A removable drone battery has its cell in an open ABS tray. This piece closes the tray for good, so that users cannot get at the cell. Datum: x = 0 on the centre line, y rearward, z up.

- Tray rim: flat, at z = 25.5, from y = -6 to 52.5 and x = -14 to 14. Corners have a 1.5 mm radius. Over the first 4 mm the sides taper in by 0.7 mm. Walls are 1 mm thick.
- A socket 12 mm wide sits in the middle of the front wall, level with the rim.
- The closed battery slides forward into a bay whose roof is at z = 26.75. It must not catch on the roof's edge.
- The cell's top is at z = 24.7.
- Needed: 100,000 a year, positioned without a fixture that measures.

Closing for good on an ABS rim points to ultrasonic welding, so the lid is ABS as well: like plastics fuse. It is injection moulded as a flat plate on the tray's own outline.

At 1.1 mm thick its top lies at z = 26.6, 0.15 mm under the bay's roof. The front edge is bevelled by 0.5 mm over a length of 1 mm, which leads the battery under that roof.

Four short lips underneath locate the lid inside the tray, two at the front and two at the rear, with 0.08 mm of room to the walls. The front pair stands outside the 12 mm socket. They reach down only 0.6 mm, to z = 24.9, so they stay above the cell. The underside is otherwise flat, apart from a small ridge that melts in welding and is not drawn, and serves as the mould's parting face.

The model, in FreeCAD:

```python
"""Battery lid."""

import math

import FreeCAD as App
import Part
from FreeCAD import Vector

CASE_HALF = 14
CASE_FRONT = -6
CASE_REAR = 52.5
CASE_RIM = 25.5
CASE_WALL = 1.0
LID = 1.1
CASE_LEAD = 0.7
SOCKET = (12, 5.5, 4.6)


def tan(degrees):
    return math.tan(math.radians(degrees))


def whole(half):
    """The left half of an outline, closed by its mirror image."""
    return [*half, *((-x, *rest) for x, *rest in half[::-1])]


def pair(shape):
    return [shape, shape.mirror(Vector(0, 0, 0), Vector(1, 0, 0))]


def rounded_edges(corners):
    """A closed outline through corners (point, radius)."""
    ends, edges = [], []
    for (before, _), (at, radius), (after, _) in zip(corners[-1:] + corners, corners, corners[1:] + corners[:1]):
        a, b = (before - at).normalize(), (after - at).normalize()
        half = a.getAngle(b) / 2
        leg = radius / math.tan(half)
        middle = at + (a + b).normalize() * (radius / math.sin(half) - radius)
        ends.append([at + a * leg, middle, at + b * leg])
    for here, there in zip(ends, ends[1:] + ends[:1]):
        edges.append(Part.Arc(*here).toShape())
        edges.append(Part.LineSegment(here[-1], there[0]).toShape())
    return edges


def outline(corners, grow, height):
    """The anticlockwise outline through corners (x, y and radius), each side moved out by grow."""
    points, moved = [Vector(x, y, height) for x, y, _ in corners], []
    for k, at in enumerate(points):
        a, b = (at - points[k - 1]).normalize(), (points[(k + 1) % len(points)] - at).normalize()
        turn = a.cross(b).z
        moved.append((at + (a - b) * (grow / turn), corners[k][2] + grow))
    return Part.Wire(rounded_edges(moved))


def prism(corners, true_z, other_z, draft=0.0):
    """An upright prism on an outline that holds at true_z; it narrows by the draft toward other_z."""
    far = -tan(draft) * abs(other_z - true_z)
    return Part.makeLoft([outline(corners, 0.0, true_z), outline(corners, far, other_z)], True, True)


def block(x0, x1, y0, y1, true_z, other_z, draft, radius):
    return prism([(x0, y0, radius), (x1, y0, radius), (x1, y1, radius), (x0, y1, radius)], true_z, other_z, draft)


def side_prism(points, x0=-70.0, x1=70.0):
    """A side view (y, z), drawn across the craft."""
    corners = [Vector(x0, y, z) for y, z in points]
    return Part.Face(Part.makePolygon(corners + corners[:1])).extrude(Vector(x1 - x0, 0, 0))


def case_plan():
    """Its nose is tapered, to find the bay."""
    return whole([(CASE_HALF - CASE_LEAD, CASE_FRONT, 1.5), (CASE_HALF, CASE_FRONT + 4, 5), (CASE_HALF, CASE_REAR, 1.5)])


top = CASE_RIM + LID
lid = prism(case_plan(), CASE_RIM, top, 3)
lid = lid.cut(side_prism([(CASE_FRONT - 1, top + 1), (CASE_FRONT - 1, top - 1), (CASE_FRONT + 3, top + 1)]))  # its lead-in

front, rear, inside = CASE_FRONT + CASE_WALL + 0.08, CASE_REAR - CASE_WALL - 0.08, CASE_HALF - CASE_WALL - 0.08
lips = []
for x0, x1, y in ((SOCKET[0] / 2 + 1, inside - CASE_LEAD, front), (4, inside, rear - 1)):
    lips += pair(block(x0, x1, y, y + 1, CASE_RIM, CASE_RIM - 0.6, 3, 0.45))  # lips that find the tray for welding
lid = lid.multiFuse(lips).removeSplitter()

result = lid
Part.show(result)
```
